- Seat for one motor at the end of a quadcopter's arm.
- Datum: motor axis, x outward along the arm.
- Below it lies a 10 mm square tube that ends at x = -13. Two M2.5 bolts pass through both at x = -25 and -17.
- An M2.5 screw at x = 18 enters a 4.5 mm spacer, which ties the seat to a second plate 10 mm lower.
- Motors: M3, four holes on a 16 x 19 mm cross, or three at 120 degrees on a circle of 16 to 19 mm. The shaft end needs up to 8 mm at the centre.
- Load: 6.5 N of thrust upward on the axis. The seat should stay level, for tilt steers the aircraft.
- 2,000 a year.

The motor hangs beyond the tube's end, so this plate works as a short cantilever and has to be stiff. Aluminium 7075-T6, 1.52 mm thick, is about ten times as stiff as phenolic laminate. At the nearer bolt the thrust gives 6.5 x 17 = 110 N mm on a section of 5.7 mm³, or 19 MPa, even without help from the lower plate.

The outline is laser-cut: a 17.5 mm neck over the tube, a round pad of 14.2 mm radius under the motor, and a taper to the tip screw. Blends of 10 mm join neck and pad.

Radial slots, 3.2 mm wide, cover both circles and so take either motor. They leave a 3.1 mm rim. Where slots are 30 degrees apart, the web between them is only 0.9 mm, the price of serving both patterns. The centre hole is 9 mm.

The model, in CadQuery:

```python
"""Motor plate."""

import math
import cadquery as cq

HARD_SHEET = 1.52
HOLE_M25 = 2.7
HOLE_M3 = 3.2
MOTOR_STATION = 185
TIP_BOLTS = (160, 168)
MOUNT_ROOT, MOUNT_NECK, MOUNT_R, MOUNT_BLEND, MOUNT_CORNER = -28.5, 17.5, 14.2, 10, 1
MOUNT_TIP, MOUNT_TIP_R, SHAFT_HOLE = 18, 3.2, 9
MOTOR_CIRCLES = (16, 19)  # M3 motor bases: the 16 x 19 cross, and three holes at 120 degrees
MOTOR_SLOT_ANGLES = (0, 45, 90, 120, 180, 240, 270, 315)


def polar(radius, angle):
    return radius * math.cos(math.radians(angle)), radius * math.sin(math.radians(angle))


MOUNT_HOLES = [*((station - MOTOR_STATION, 0) for station in TIP_BOLTS), (MOUNT_TIP, 0)]

# The pad is the shape that a tight belt takes round the motor circle and the tip circle.
normal = math.degrees(math.acos((MOUNT_R - MOUNT_TIP_R) / MOUNT_TIP))
x, y = polar(MOUNT_R, normal)
tip_x, tip_y = polar(MOUNT_TIP_R, normal)
pad = (
    cq.Workplane("XY")
    .moveTo(x, y)
    .threePointArc((-MOUNT_R, 0), (x, -y))
    .lineTo(MOUNT_TIP + tip_x, -tip_y)
    .threePointArc((MOUNT_TIP + MOUNT_TIP_R, 0), (MOUNT_TIP + tip_x, tip_y))
    .close()
    .extrude(HARD_SHEET)
)
neck = cq.Workplane("XY").center(MOUNT_ROOT / 2, 0).rect(-MOUNT_ROOT, MOUNT_NECK).extrude(HARD_SHEET)

plate = pad.union(neck)
plate = plate.edges("|Z").filter(lambda e: -MOUNT_R < e.Center().x < 0).fillet(MOUNT_BLEND)
plate = plate.edges("|Z").edges("<X").fillet(MOUNT_CORNER)

inner, outer = (d / 2 for d in MOTOR_CIRCLES)
for angle in MOTOR_SLOT_ANGLES:
    slot = (
        cq.Workplane("XY")
        .center(*polar((inner + outer) / 2, angle))
        .slot2D(outer - inner + HOLE_M3, HOLE_M3, angle)
        .extrude(HARD_SHEET)
    )
    plate = plate.cut(slot)

result = (
    plate.faces(">Z")
    .workplane(origin=(0, 0, 0))
    .hole(SHAFT_HOLE)
    .pushPoints(MOUNT_HOLES)
    .hole(HOLE_M25)
)
```
